We need to close the grease room of a strain-wave reducer on the motor's side, and centre the motor on it with the same piece.

Measured down from the motor's mounting face: the room is a 58 mm bore, opened out to 60 mm for its first 1.5 mm, with a 0.5 mm chamfer where the 58 mm begins. The motor has a pilot of 35.99 mm, 1.5 high, and an 8 mm shaft turning at up to 375 rpm. The reducer's rotating hub, 16 mm across, comes up to 7 mm below the face. Bought seals to be used: a shaft seal 8 × 15 × 3 and an O-ring 55 × 1.5.

Motor and room must share one axis closely, or the reducer runs rough. The motor's four screws pull it down on the rim of the room. No grease may escape, as wafers are handled nearby.

Everything here is round and concentric, so it's a turned ring of 6061.

The outside is 57.99 mm, only 0.01 under the room's bore, and a 36 mm recess takes the motor's pilot. That line of fits puts the motor on the reducer's axis. The recess is 1.8 mm deep, so the 1.5 mm pilot doesn't touch bottom.

A rim of 59.9 mm, 1.5 thick, drops into the step at the room's mouth. The motor's face shuts it in there, and the ring needs no screws of its own.

Total height is 6.5 mm, which leaves 0.5 mm above the rotating hub. Both seals have to fit in that. The shaft seal sits in a 15 mm bore from the motor's side, on a shoulder with a 10 mm way for the shaft. The O-ring's groove is 2 mm wide with a root of 55.6 mm. That leaves 1.2 mm for a 1.5 mm cord, a squeeze of a fifth.

The part in CadQuery (millimetres):

```python
"""Motor ring. z = 0 is its underside, toward the reducer; the motor's mounting face lies on its top, at z = 6.5."""

import cadquery as cq

CLOSE_FIT = 0.01
LEAD = 0.5  # the shaft seal's bore is this much deeper than the seal
NIP = 0.1  # where two pieces only just clear
SPLINE_ROOM_D = 58
MOTOR_RING_D, MOTOR_RING_T, MOTOR_RING_FLANGE = 60, 6.5, 1.5
MOTOR_SEAL = (8, 15, 3)
O_RING_GROOVE = (55.6, 2)
O_RING_Z = 1.2
REACH_PILOT_D = 36

MOTOR_SEAL_Z = 1.2

r, flange_r, flange_z, (root_d, width) = (SPLINE_ROOM_D - CLOSE_FIT) / 2, (MOTOR_RING_D - NIP) / 2, MOTOR_RING_T - MOTOR_RING_FLANGE, O_RING_GROOVE
way_r, seal_r, pilot_z = MOTOR_SEAL[0] / 2 + 1, MOTOR_SEAL[1] / 2, MOTOR_SEAL_Z + MOTOR_SEAL[2] + LEAD

groove = cq.Workplane("XY", origin=(0, 0, O_RING_Z)).circle(flange_r).circle(root_d / 2).extrude(width)

ring = (
    cq.Workplane("XY")
    .circle(r)
    .extrude(flange_z)
    .faces(">Z")
    .workplane()
    .circle(flange_r)
    .extrude(MOTOR_RING_FLANGE)
    .cut(groove)
)

# The motor's pilot, the shaft seal and the shaft's way through
ring = (
    ring.faces(">Z")
    .workplane(origin=(0, 0, MOTOR_RING_T))
    .hole(REACH_PILOT_D, MOTOR_RING_T - pilot_z)
    .faces(">Z")
    .workplane(origin=(0, 0, MOTOR_RING_T))
    .hole(2 * seal_r, MOTOR_RING_T - MOTOR_SEAL_Z)
    .faces(">Z")
    .workplane(origin=(0, 0, MOTOR_RING_T))
    .hole(2 * way_r)
)

seal_mouth = cq.selectors.BoxSelector(
    (-seal_r - 1, -seal_r - 1, pilot_z - 0.1), (seal_r + 1, seal_r + 1, pilot_z + 0.1), boundingbox=True
)

ring = (
    ring.faces("<Z")
    .edges()
    .chamfer(0.3)
    .edges(seal_mouth)
    .chamfer(0.3)
    .faces(">Z")
    .edges(cq.selectors.RadiusNthSelector(0))
    .chamfer(0.3)
    .faces(">Z")
    .edges(cq.selectors.RadiusNthSelector(-1))
    .chamfer(0.2)
)

result = ring
```
